Half of a rover's axle: it holds the wheel's gearmotor and carries the wheel's bearings at its outer end. All positions are from the rover's middle.

- Inner neighbour: a square flange at 53, with four M4 bolts on a 38 mm square and a 41 mm bore, 3.5 deep.
- Gearmotor: 38 mm across, from 42 to 153. It gives off its heat along its length.
- Motor's mounting disc: 38.95 mm across, from 153 to 161, with two radial M4 threads at 157, 90 degrees apart and countersunk to 6.6 mm. Opposite one of them the disc has a flat, 18.5 mm from the axis, where the flat cable passes.
- Bearing housing: 38.95 mm across, from 211 to a 42 mm lip that seats at 238. Two radial M4 threads at 224, in line with the others and countersunk alike.
- A flat cable, 0.2 thick and up to 5 wide, must pass the motor.
- Torque 16 Nm. Foot load 190 N at 260, with 95 N sideways at 203 mm radius.
- Wet, muddy, knocked by stones; 20 needed a year.

The tube is both structure and motor cooler, so it is 6061, turned from hollow bar and anodised.

The bore is 38.1 mm around the motor, close enough to carry heat, and 39 mm beyond it. The step at 153 is the shoulder that stops the mounting disc. Over the motor the outside grows to 45 mm, with twelve grooves 1.5 mm wide and deep. They add about 65% to that length's surface.

At the innermost groove the bending moment is 190 x 185 + 95 x 203 = 54 Nm on a 42 / 38.1 section, about 23 MPa. Further out the moment falls, so a wall of only 1.5 mm is enough there, even at the screw holes. The screws' countersinks go right through that wall, and their cones end in the parts inside. These four holes open into the motor's space, and dry screws would let water in past their heads and threads. So the screws are set in neutral-cure silicone, on their threads and all round under their heads. A screw that has been out is cleaned and set in fresh silicone.

A 3 mm flange, milled to a 48 mm square, takes the four bolts, and a 3 mm spigot centres it. A broached groove, 5.4 mm wide, lets the flat cable past the motor.

The part in build123d (millimetres):

```python
"""Axle tube."""

import math
from collections import namedtuple
from functools import cache
from build123d import *

FLANGE_AT, FLANGE_T, FLANGE_W, FLANGE_R, FLANGE_BOLT, FLANGE_BLANK = 53, 3, 48, 5, 19, 64
CENTRE_D, RIB_D, TUBE_D, TUBE_END = 44, 45, 42, 238
RIB_FROM, RIB_TO, RIB_PITCH, RIB_GAP = 73, 125, 4, 1.5
MOTOR_SEAT = 38.1
TUBE_BORE = 39
SPIGOT_D = 41
GEAR_FACE = 153
MOTOR_FLANGE_T = 8
RADIAL_ANGLES = (90, 180)
TUBE_SINK = 9.5  # the radial screws are set in silicone, under their heads too, to keep water out
LEAD_WAY_W, LEAD_WAY_R = 5.4, 19.3  # groove for the index sensor's flat cable
CARRIER_SCREW_Z = 224
PITCH = {2: 0.4, 2.5: 0.45, 3: 0.5, 4: 0.7, 5: 0.8, 12: 1, 16: 1}
CLEAR = {2: 2.4, 2.5: 2.9, 3: 3.4, 4: 4.5, 5: 5.5}
UP = (0, 0, 1)
BASE = (Align.CENTER, Align.CENTER, Align.MIN)
CUT = Mode.SUBTRACT
Bore = namedtuple("Bore", "at along d depth kind sink", defaults=("drill", 0))


def drill(bores):
    """Cuts a list of holes into the part being built."""
    for at, along, d, depth, kind, sink in bores:
        with Locations(Plane(at, z_dir=along)):
            Cylinder(d / 2, depth, align=BASE, mode=CUT)
            if kind == "tap":
                Cylinder((d - PITCH[d]) / 2, depth + 3 * PITCH[d], align=BASE, mode=CUT)
            if sink:
                Cone(sink / 2, d / 2, (sink - d) / 2, align=BASE, mode=CUT)


def polar(r, angle, z=0):
    return r * math.cos(math.radians(angle)), r * math.sin(math.radians(angle)), z


def grid(size, x=0, y=0):
    return [(x + i * size[0] / 2, y + j * size[1] / 2) for i in (-1, 1) for j in (-1, 1)]


def radial(r, angle, z, *sizes):
    return Bore(polar(r, angle, z), polar(-1, angle), *sizes)


def corners(profile):
    """(radius, z) points of a turned profile given as (diameter, z) or (diameter, z, chamfer)."""
    points, out = [Vector(p[0] / 2, p[1]) for p in profile], []
    for k, (here, given) in enumerate(zip(points, profile)):
        sides = (points[k - 1], points[(k + 1) % len(points)])
        out += [here + (side - here).normalized() * given[2] for side in sides] if len(given) > 2 else [here]
    return [(p.X, p.Y) for p in out]


def half_section(profile):
    with BuildSketch(Plane.XZ) as sketch:
        with BuildLine():
            Polyline(corners(profile), close=True)
        make_face()
    return sketch.sketch


def span(x, y, z, mode=Mode.ADD):
    """A box between these limits."""
    with Locations((sum(x) / 2, sum(y) / 2, sum(z) / 2)):
        Box(abs(x[1] - x[0]), abs(y[1] - y[0]), abs(z[1] - z[0]), mode=mode)


MOTOR_FLANGE_Z = GEAR_FACE + MOTOR_FLANGE_T / 2


def flange_corners():
    """What is milled off a round flange to leave it square."""
    with BuildSketch() as sketch:
        Circle(FLANGE_BLANK)
        RectangleRounded(FLANGE_W, FLANGE_W, FLANGE_R, mode=CUT)
    return sketch.sketch


FLANGE_BOLTS = grid((2 * FLANGE_BOLT, 2 * FLANGE_BOLT))
RIB_GROOVES = [p for z in range(RIB_FROM + 2, RIB_TO - 2, RIB_PITCH) for p in ((RIB_D, z), (TUBE_D, z), (TUBE_D, z + RIB_GAP), (RIB_D, z + RIB_GAP))]
AXLE_TUBE = [(MOTOR_SEAT, FLANGE_AT - 3), (SPIGOT_D - 0.04, FLANGE_AT - 3, 0.3), (SPIGOT_D - 0.04, FLANGE_AT), (FLANGE_BLANK, FLANGE_AT), (FLANGE_BLANK, FLANGE_AT + FLANGE_T),
             (CENTRE_D, FLANGE_AT + FLANGE_T), (CENTRE_D, RIB_FROM), (RIB_D, RIB_FROM), *RIB_GROOVES, (RIB_D, RIB_TO), (TUBE_D, RIB_TO), (TUBE_D, TUBE_END),
             (TUBE_BORE, TUBE_END, 0.5), (TUBE_BORE, GEAR_FACE), (MOTOR_SEAT, GEAR_FACE)]
AXLE_TUBE_BORES = [*[Bore((x, y, FLANGE_AT), UP, CLEAR[4], FLANGE_T) for x, y in FLANGE_BOLTS],
                   *[radial(TUBE_D / 2, a, z, CLEAR[4], 3, "drill", TUBE_SINK) for a in RADIAL_ANGLES for z in (MOTOR_FLANGE_Z, CARRIER_SCREW_Z)]]


@cache
def make_axle_tube():
    with BuildPart() as part:
        revolve(half_section(AXLE_TUBE), Axis.Z)
        extrude(Pos(0, 0, FLANGE_AT) * flange_corners(), FLANGE_T, dir=UP, mode=CUT)
        span((0, LEAD_WAY_R), (-LEAD_WAY_W / 2, LEAD_WAY_W / 2), (0, GEAR_FACE), CUT)
        drill(AXLE_TUBE_BORES)
    return part.part


result = make_axle_tube()
```
